Your part drives the last gear of a reducer. It slides onto a hexagon shaft, 9.525 mm across flats, and turns with it. Zero is the face of the gear next to it on the shaft. On the other side a ball bearing's face stands at 12.8 mm; only its inner ring, up to 14.5 mm in diameter, may be touched.

The gear you drive is 40 mm away, centre to centre. It has 50 teeth, module 1.25, 20 degrees, profile shift -0.3, and its teeth run from 1.5 to 11.0 mm. This stage must be 14:50. A stalled motor puts 8.6 N m through your part, and free speed is 1,490 rpm. Greased, indoors. Make two for the year's one machine.

At 8.6 N m the tooth force is 8.6 / 0.00875 = 980 N. Over the mating gear's 9.5 mm face, with a form factor of 0.35, that is about 240 MPa at the root, so I choose 16MnCr5 and case-harden it.

The 14 teeth have a profile shift of +0.3, which avoids undercut and matches the other gear's -0.3 at 40 mm centres. They run from 0 to 11.6 mm and overlap the mating teeth at both ends. A boss 14 mm in diameter and 1 mm high then meets the bearing's inner ring and nothing else. Total length is 12.6 mm, which leaves 0.2 mm of play.

A broached hexagon, 9.7 mm across flats, carries the torque without a key. Its rounded corners leave 2.0 mm of metal under the tooth roots. The blank is turned and broached, then hobbed.

CAD program (build123d, mm):

```python
"""Small gear."""

import math
from build123d import *

INCH = 25.4
LEAD_IN = 0.4
R6 = (0.375 * INCH, 0.875 * INCH, 7.14, 14.5, 24.6)
MODULE = 1.25
PRESSURE_ANGLE, BACKLASH = 20, 0.08
SMALL_TEETH, LARGE_TEETH, SHIFT = 14, 50, 0.3
GEAR_LENGTH = 12.6
CLUSTER_BOSS_D = 14
BOSS_ROOT_R = 0.8
CLUSTER_HEX = R6[0]
HEX_PLAY = 0.18
HEX_CORNER = 0.55


def polar(r, degrees):
    return Vector(r * math.cos(math.radians(degrees)), r * math.sin(math.radians(degrees)))


def half_section(points):
    """Half the section of a round piece, from (radius, height) points."""
    with BuildSketch(Plane.XZ) as sketch:
        Polygon(*points, align=None)
    return sketch.sketch


def tip_radius(teeth, shift):
    return MODULE * (teeth / 2 + 1 + shift)


def gear_outline(teeth, shift, z=0):
    """Involute teeth, the first on +x."""
    alpha = math.radians(PRESSURE_ANGLE)
    base, tip, root = MODULE * teeth / 2 * math.cos(alpha), tip_radius(teeth, shift), MODULE * (teeth / 2 - 1.25 + shift)
    at_base = (math.pi / 2 + 2 * shift * math.tan(alpha) - BACKLASH / MODULE) / teeth + math.tan(alpha) - alpha

    def half(r):
        roll = math.acos(min(base / r, 1))
        return math.degrees(at_base - math.tan(roll) + roll)

    low = root + 0.35 * MODULE
    flank = [(r, half(r)) for r in (low, (low + tip) / 2, tip)]
    foot = (root, half(low) + math.degrees(0.25 * MODULE / root))
    with BuildSketch(Plane.XY.offset(z)) as sketch:
        with BuildLine():
            for k in range(teeth):
                mid, step = k * 360 / teeth, 360 / teeth
                for way in (-1, 1):
                    Line(polar(foot[0], mid + way * foot[1]), polar(low, mid + way * half(low)))
                    ThreePointArc(*[polar(r, mid + way * a) for r, a in flank])
                Line(polar(tip, mid - half(tip)), polar(tip, mid + half(tip)))
                Line(polar(foot[0], mid + foot[1]), polar(foot[0], mid + step - foot[1]))
        make_face()
    return sketch.sketch


def hexagon(across_flats, z=0):
    """A corner points to +x."""
    with BuildSketch(Plane.XY.offset(z)) as sketch:
        RegularPolygon(across_flats / 2, 6, major_radius=False)
    return sketch.sketch


def hex_bore(shaft):
    with BuildSketch() as sketch:
        add(hexagon(shaft + HEX_PLAY))
        fillet(sketch.vertices(), HEX_CORNER)
    return sketch.sketch


SMALL_TIP = tip_radius(SMALL_TEETH, SHIFT)
SMALL_GEAR_BLANK = [(SMALL_TIP, 0), (SMALL_TIP, GEAR_LENGTH - 1), (CLUSTER_BOSS_D / 2, GEAR_LENGTH - 1), (CLUSTER_BOSS_D / 2, GEAR_LENGTH)]


def bored(outside, d):
    """The half section of a round piece with a bore that has a lead-in at both ends."""
    length = outside[-1][1]
    return half_section([*outside, (d / 2 + LEAD_IN, length), (d / 2, length - LEAD_IN), (d / 2, LEAD_IN), (d / 2 + LEAD_IN, 0)])


blank = SMALL_GEAR_BLANK
teeth = SMALL_TEETH
shift = SHIFT
hex_size = CLUSTER_HEX

with BuildPart() as part:
    revolve(bored(blank, hex_size), Axis.Z)
    if teeth == LARGE_TEETH:
        roots = [e for e in part.edges().filter_by(GeomType.CIRCLE) if abs(e.radius - blank[-1][0]) < 0.01 and 0.01 < e.center().Z < blank[-1][1] - 0.01]
        fillet(roots, BOSS_ROOT_R)
    extrude(gear_outline(teeth, shift), blank[-1][1], dir=(0, 0, 1), mode=Mode.INTERSECT)
    extrude(hex_bore(hex_size), blank[-1][1], mode=Mode.SUBTRACT)

result = part.part
```
